Cables run along the inside of each side plate of a driverless tugger and must be held there, clear of moving parts. The plate is 3 mm steel with two 3.4 mm holes, one above the other at 17 mm pitch, for M3 × 12 screws put in from outside. Midway between the holes pass, on one side, an 8 mm and a 3 mm cable side by side, reaching 13 mm from the plate; on the other side a 5 mm cable and two of 3 mm need less room. A frame rail's underside lies 15.5 mm above that midpoint. The load is only the cables' weight and shaking, in a dry hall; each vehicle has two, so 300 are made a year.

Acetal is smooth against cable sheaths and takes an M3 thread, so the saddle needs neither lining nor nuts. It is laser-cut from 10 mm plate, which makes the whole profile in one pass, and then tapped from its edge.

The block is 28 mm high and 18 mm deep, with a notch open toward the side plate. The notch is 14 mm deep and 9 mm high: 1 mm more than the cables in each direction, so they are held without being crushed. Its inner corners have a 4 mm radius.

The threads run right through at 17 mm pitch. They keep 2.5 mm of material toward the notch and 3.5 mm to each flat face, and the screws engage 9 mm. The top edge stays 1.5 mm below the rail. One shape serves both sides, as it is symmetrical.

The part in build123d (millimetres):

```python
"""Cable saddle."""

from functools import cache
from build123d import *

SIDES = (1, -1)  # the upper screw hole and the lower one
SADDLE_PITCH = 17
SADDLE_T = 10
ADD, CUT = Mode.ADD, Mode.SUBTRACT


def side(x):
    """Sketch in y and z; depths run toward +x."""
    return Plane.YZ.offset(x)


def front(y):
    """Sketch in x and z; depths run toward -y."""
    return Plane.XZ.offset(-y)


def outline(plane, corners):
    """A polygon; a third number rounds that corner."""
    with BuildSketch(plane) as sketch:
        Polygon(*[c[:2] for c in corners], align=None)
        for c in corners:
            if len(c) > 2:
                fillet(sketch.vertices().sort_by_distance((c[0], c[1], 0))[0], c[2])
    return sketch.sketch


def prism(plane, corners, depth, mode=ADD):
    extrude(outline(plane, corners), amount=depth, dir=plane.z_dir, mode=mode)


def rounds(plane, spots, d, depth, mode=ADD):
    with BuildSketch(plane) as sketch:
        with Locations(*spots):
            Circle(d / 2)
    extrude(sketch.sketch, amount=depth, dir=plane.z_dir, mode=mode)


def holes(plane, spots, d, depth):
    rounds(plane, spots, d, depth, CUT)


@cache
def make_cable_saddle():
    """Holds the harness against the side plate, which is at x = 0."""
    with BuildPart() as part:
        prism(front(SADDLE_T / 2), [(0, -14), (0, -4.5), (-14, -4.5, 4), (-14, 4.5, 4), (0, 4.5), (0, 14), (-18, 14, 3), (-18, -14, 3)], SADDLE_T)
        holes(side(0), [(0, s * SADDLE_PITCH / 2) for s in SIDES], 3, -18)
    return part.part


result = make_cable_saddle()
```
